A serving robot needs removable load levels that hang between two pillars and each hold a 300 x 400 mm serving tray and 10 kg, even when the weight stands at the rear edge. The pillars' seats are 347 mm apart, and each has two M5 threads 35 mm apart on a level line; the room under the roof reaches 154 mm ahead of the middle of that pair and 337 mm behind it. The part slides in from the front with the seats already in place, must stay level, keep dishes from sliding off in braking, and stand daily wiping with detergent, and 2,000 are needed a year.

The long rear overhang decides the shape. 98 N at the rear edge, 330 mm behind the screws, makes 32 N m, or 463 N on each of the four screws. A flat 2.5 mm sheet would droop more than 30 mm.

So I fold the sides up into cheeks, 33 mm high at the screws and falling to 12 mm towards the rear, roughly as the bending moment does. Stress stays under 30 MPa in 5052 aluminium.

The tray is 345 x 482 mm, leaving 1 mm a side for sliding in, to be filled with shims. The holes are 5.3 mm, drilled 22 mm above the underside. Their 0.3 mm of play over 35 mm lets the rear edge drop by less than 3 mm.

Lips 13 mm high at front and rear stop the dishes. The corners stay open, so four plain bends do the job without welding. Powder coat stands the wiping.

The model, in build123d:

```python
"""Tray. The front is towards -Y and z = 0 is the underside; y = 0 lies 83.5 behind the middle of the screw pair."""

import math
from build123d import *

FAR = 300  # beyond the robot in plan
PILLAR_X = 174
TRAY_SCREW_Y = (-101, -66)
SLEEVE_X = PILLAR_X - 0.5
SHIM_T = 1
TRAY_X, TRAY_T, TRAY_Y, TRAY_R, TRAY_DROP = SLEEVE_X - SHIM_T, 2.5, (-235, 247), 56, 22
LIP_HALF, LIP_H = 112, 13
CHEEK = ((-172, 13, 3), (-112, 33, 12), (-56, 33, 12), (184, 12, 3))  # y, height, radius
TRAY_HOLE = 5.3


def outline(points, inset=0.0):
    """A closed wire through (u, v) or (u, v, corner radius), moved inward by inset."""
    spots = [Vector(p[0], p[1]) for p in points]
    hand = math.copysign(1, sum(a.cross(b).Z for a, b in zip(spots, spots[1:] + spots[:1])))
    corners = []
    for k, point in enumerate(points):
        come, go = (spots[k] - spots[k - 1]).normalized(), (spots[(k + 1) % len(spots)] - spots[k]).normalized()
        turn = math.atan2(come.cross(go).Z, come.dot(go))
        left = Vector(-come.Y - go.Y, come.X + go.X).normalized()
        tip = spots[k] + left * (hand * inset / math.cos(turn / 2))
        radius = point[2] - inset * hand * math.copysign(1, turn) if len(point) > 2 and point[2] else 0
        reach, bulge = radius * abs(math.tan(turn / 2)), math.copysign(radius * (1 / math.cos(turn / 2) - 1), turn)
        corners.append((tip - come * reach, tip + left * bulge, tip + go * reach) if radius > 0 else (tip,))
    edges = []
    for corner, following in zip(corners, corners[1:] + corners[:1]):
        if len(corner) == 3:
            edges.append(Edge.make_three_point_arc(*corner))
        if (following[0] - corner[-1]).length > 1e-6:
            edges.append(Edge.make_line(corner[-1], following[0]))
    return Wire(edges)


def across(points, inset=0.0):
    """A (y, z) outline drawn right across the robot."""
    return Solid.extrude(Face(outline(points, inset).moved(Plane.YZ.offset(-FAR).location)), (2 * FAR, 0, 0))


def along(points, inset=0.0):
    """An (x, z) outline drawn right along the robot."""
    return Solid.extrude(Face(outline(points, inset).moved(Plane.XZ.offset(-FAR).location)), (0, -2 * FAR, 0))


def peg(plane, d, length, draft=0.0):
    """A round that starts on a plane with diameter d and grows by its draft."""
    if not draft:
        return Solid.make_cylinder(d / 2, length, plane)
    return Solid.make_cone(d / 2, d / 2 + length * math.tan(math.radians(draft)), length, plane)


def facing(at, way):
    return Plane(at, z_dir=way)


def folded(line, t):
    """The section of a sheet of thickness t along a middle line, bent to an inside radius of t."""
    spots, left, right = [Vector(*p) for p in line], [], []
    for k, spot in enumerate(spots):
        come = (spot - spots[k - 1] if k else spots[1] - spot).normalized()
        go = (spots[k + 1] - spot).normalized() if k + 1 < len(spots) else come
        turn = math.atan2(come.cross(go).Z, come.dot(go))
        out = Vector(-come.Y - go.Y, come.X + go.X).normalized() * (t / 2 / math.cos(turn / 2))
        inside, outside = (t, 2 * t) if abs(turn) > 1e-6 else (0, 0)
        left.append(((spot + out).X, (spot + out).Y, inside if turn > 0 else outside))
        right.append(((spot - out).X, (spot - out).Y, outside if turn > 0 else inside))
    return Face(outline(left + right[::-1]))


def drill_through(planes, d, reach=15):
    add([peg(plane.offset(-reach), d, 2 * reach) for plane in planes], mode=Mode.SUBTRACT)


t, bend = TRAY_T, 2 * TRAY_T
cheek = [(CHEEK[0][0], -1), *CHEEK, (CHEEK[-1][0], -1)]
with BuildPart() as tray:
    with BuildSketch(Plane.XZ):
        add(folded([(-TRAY_X + t / 2, 40), (-TRAY_X + t / 2, t / 2), (TRAY_X - t / 2, t / 2), (TRAY_X - t / 2, 40)], t))
    extrude(amount=FAR, both=True)
    add(across(cheek), mode=Mode.INTERSECT)
    with BuildSketch():
        with Locations((0, sum(TRAY_Y) / 2)):
            RectangleRounded(2 * (TRAY_X - bend), TRAY_Y[1] - TRAY_Y[0] - 2 * bend, TRAY_R)
    extrude(amount=t)
    lips = folded([(TRAY_Y[0] + t / 2, 40), (TRAY_Y[0] + t / 2, t / 2), (TRAY_Y[1] - t / 2, t / 2), (TRAY_Y[1] - t / 2, 40)], t)
    add(Solid.extrude(lips.moved(Plane.YZ.offset(-FAR).location), (2 * FAR, 0, 0)) & along([(-LIP_HALF, -1), (LIP_HALF, -1), (LIP_HALF, LIP_H, 6), (-LIP_HALF, LIP_H, 6)]))
    drill_through([facing((0, y, TRAY_DROP), (1, 0, 0)) for y in TRAY_SCREW_Y], TRAY_HOLE, FAR)  # close, so that the shanks keep it level

result = tray.part
```
